The robot car needs a wheel rim, 6,000 a year. Use the wheel's mid-plane and axis as datum.

A rubber tyre, 65 mm outside, stretches onto it. The tyre's bore is 48.2 mm when free, its beads are 22.4 mm apart over their outer faces, and it must not walk off sideways. The drive shaft comes from the inboard side. It is 5.4 mm round with two flats 3.7 mm apart, and its tip ends 9.45 mm inboard of the mid-plane, with the flats on its last 8 mm.

The gearbox wall stands 18.6 mm inboard. Two fixed screw heads reach to 13.2 mm inboard, between 19 and 25 mm from the axis. The wheel carries 3 N and passes 0.12 N m when someone holds it. A technician should be able to push it on and pull it off by hand.

Moulded ABS gives the tyre seat, spokes and drive socket in one piece. The seat is 49.6 mm across, so the tyre's bore is stretched by 1.4 mm. Flanges 1.2 mm thick and 1.4 mm high hold the beads. Since the seat lies between them, two side slides have to form it.

The barrel is 24.8 mm wide. Its inboard edge, at 12.4 mm, passes the screw heads with 0.8 mm to spare. The hub reaches 17.2 mm inboard, which leaves 1.4 mm to the gearbox and grips 7.75 mm of shaft.

The socket is 0.01 mm tight on the round, which centres the wheel, and 0.04 mm loose across the flats. Four small ribs there crush by 0.05 mm and take up the slack; I estimate 60 N to push the wheel on. Five spokes carry the barrel, each with a thin rib behind it for stiffness. The hub is cored out beyond the shaft's tip to avoid a thick lump.

The model, in CadQuery:

```python
"""Rim."""

import math
import cadquery as cq

FINE_DRAFT = 0.6
WHEEL_X = 50.6
RIM_W, FLANGE_R, FLANGE_T, SEAT_R = 24.8, 26.2, 1.2, 24.8
LIP_R, BARREL_R, LEDGE_R, LEDGE_Z = 24.3, 23.2, 22.0, (5.4, 6.9)
SPOKES, STAR_R, STAR_ROOT_R, STAR_FILLET = 5, 33.0, 9.6, 6.0
FACE_Z, SPOKE_END_Z, SPOKE_T, SPOKE_EDGE = 10.7, 8.7, 2.4, 0.6
DIMPLE_R, DIMPLE_D = 13.7, 1.2
DISH_R, DISH_FLOOR_R, DISH_Z, CAP_R, CAP_Z = 8.8, 5.6, 6.0, 4.4, 7.2
HUB_R, HUB_Z, HUB_CORE_R = 4.2, -17.2, 1.6
SOCKET_PLAY = (-0.01, 0.04)  # on the round, which centres the wheel, and across the flats; a hand pushes it on with about 60 N
CRUSH, CRUSH_R, CRUSH_PITCH = 0.05, 0.25, 2.4  # ribs in the hub that the shaft's flats crush
RIB_T, RIB_Z = 1.3, (-8.0, 0.0)
SHAFT_D = 5.4
SHAFT_FLATS = 3.7
SHAFT_LONG = 37.0
MOTOR_X = 22.65


def slope(angle):
    return math.tan(math.radians(angle))


def polar(r, angle):
    return r * math.cos(angle), r * math.sin(angle)


def section(*points):
    """A half section in (radius, z), to be revolved about z."""
    return cq.Workplane("XZ").polyline(points).close()


def shaft_end(z, length, on_round=0.0, on_flats=0.0):
    """The shaft's end from z upwards, round with two flats."""
    plane = cq.Workplane("XY", origin=(0, 0, z))
    flats = plane.rect(2 * SHAFT_D, SHAFT_FLATS + on_flats).extrude(length)
    return plane.circle((SHAFT_D + on_round) / 2).extrude(length).intersect(flats)


def make_rim():
    half, shaft_tip = RIM_W / 2, MOTOR_X + SHAFT_LONG / 2 - WHEEL_X

    # star of spokes with a dished middle
    corners = [polar(STAR_ROOT_R if k % 2 else STAR_R, k * math.pi / SPOKES) for k in range(2 * SPOKES)]
    roots = cq.selectors.BoxSelector((-STAR_ROOT_R - 1, -STAR_ROOT_R - 1, -1), (STAR_ROOT_R + 1, STAR_ROOT_R + 1, 1))
    star = cq.Sketch().polygon(corners + corners[:1]).vertices(roots).fillet(STAR_FILLET).reset()
    rim = section(
        (0, CAP_Z), (CAP_R - 0.4, CAP_Z), (CAP_R, DISH_Z), (DISH_FLOOR_R, DISH_Z), (DISH_R, FACE_Z), (BARREL_R + 0.6, SPOKE_END_Z),
        (BARREL_R + 0.6, SPOKE_END_Z - SPOKE_T), (DISH_R + 0.8, FACE_Z - SPOKE_T), (DISH_FLOOR_R + 1, DISH_Z - 1.8), (0, DISH_Z - 1.8),
    ).revolve()
    rim = rim.intersect(cq.Workplane("XY").placeSketch(star).extrude(RIM_W))
    # the front's edges along the spokes and around the dish
    rim = (
        rim.faces("%CONE").faces(">Z").edges()
        .filter(lambda e: e.geomType() != "LINE" and math.hypot(e.Center().x, e.Center().y) < BARREL_R)
        .fillet(SPOKE_EDGE)
    )
    dimple_z = FACE_Z + (SPOKE_END_Z - FACE_Z) * (DIMPLE_R - DISH_R) / (BARREL_R + 0.6 - DISH_R)
    rim = rim.cut(
        cq.Workplane("XY", origin=(0, 0, dimple_z + 0.4 * DIMPLE_D))
        .polarArray(DIMPLE_R, 0, 360, SPOKES)
        .sphere(0.65 * DIMPLE_D, combine=False)
    )

    # barrel with a flange at each edge of the tyre's seat
    rim = rim.union(section(
        (LIP_R, half), (FLANGE_R - 0.3, half), (FLANGE_R, half - 0.3), (FLANGE_R, half - FLANGE_T), (SEAT_R, half - FLANGE_T),
        (SEAT_R, FLANGE_T - half), (FLANGE_R, FLANGE_T - half), (FLANGE_R, -half), (BARREL_R + RIM_W * slope(FINE_DRAFT), -half),
        (BARREL_R, LEDGE_Z[0]), (LEDGE_R + 0.1, LEDGE_Z[0]), (LEDGE_R, LEDGE_Z[1]), (BARREL_R, LEDGE_Z[1]),
        (BARREL_R + 0.1, half - FLANGE_T), (LIP_R - 0.4, half - 0.7),
    ).revolve())

    # hub, and a rib behind each spoke
    rim = rim.union(section(
        (0, HUB_Z), (HUB_R, HUB_Z), (HUB_R + (DISH_Z - HUB_Z) * slope(FINE_DRAFT), DISH_Z - 1), (0, DISH_Z - 1),
    ).revolve())
    top, foot = RIB_T / 2, RIB_T / 2 - (FACE_Z - RIB_Z[0]) * slope(FINE_DRAFT)
    rib = (
        cq.Workplane("YZ")
        .polyline([(-top, FACE_Z), (-foot, RIB_Z[0]), (foot, RIB_Z[0]), (top, FACE_Z)])
        .close()
        .extrude(FLANGE_R)
        .intersect(section(
            (HUB_R - 1, RIB_Z[0]), (HUB_R + 1, RIB_Z[0]), (BARREL_R + 0.6, RIB_Z[1]), (BARREL_R + 0.6, SPOKE_END_Z - 1),
            (DISH_R + 0.4, FACE_Z - 1), (DISH_FLOOR_R + 0.4, DISH_Z - 1), (HUB_R - 1, DISH_Z - 1),
        ).extrude(RIB_T, both=True))
    )
    for k in range(SPOKES):
        rim = rim.union(rib.rotate((0, 0, 0), (0, 0, 1), k * 360 / SPOKES))

    # socket for the TT shaft: 5.4 with flats 3.7 apart
    rim = rim.cut(shaft_end(HUB_Z, shaft_tip - HUB_Z, *SOCKET_PLAY))
    mouth = rim.faces("<Z").val().innerWires()[0]
    rim = rim.newObject(mouth.Edges()).chamfer(0.4)
    rib_end = HUB_Z + 1.5
    crush_rib = section(
        (0, shaft_tip), (CRUSH_R, shaft_tip), (CRUSH_R, rib_end), (CRUSH_R / 2, rib_end - 0.5), (0, rib_end - 0.5),
    ).revolve().val()
    rim = rim.union(
        cq.Workplane("XY")
        .rarray(CRUSH_PITCH, SHAFT_FLATS + 2 * (CRUSH_R - CRUSH), 2, 2)
        .eachpoint(lambda loc: crush_rib.moved(loc))
    )
    core = cq.Solid.makeCone(HUB_CORE_R, HUB_CORE_R - 0.2, DISH_Z - 0.8 - shaft_tip, pnt=cq.Vector(0, 0, shaft_tip))
    return rim.cut(cq.Workplane(obj=core))


result = make_rim()
```
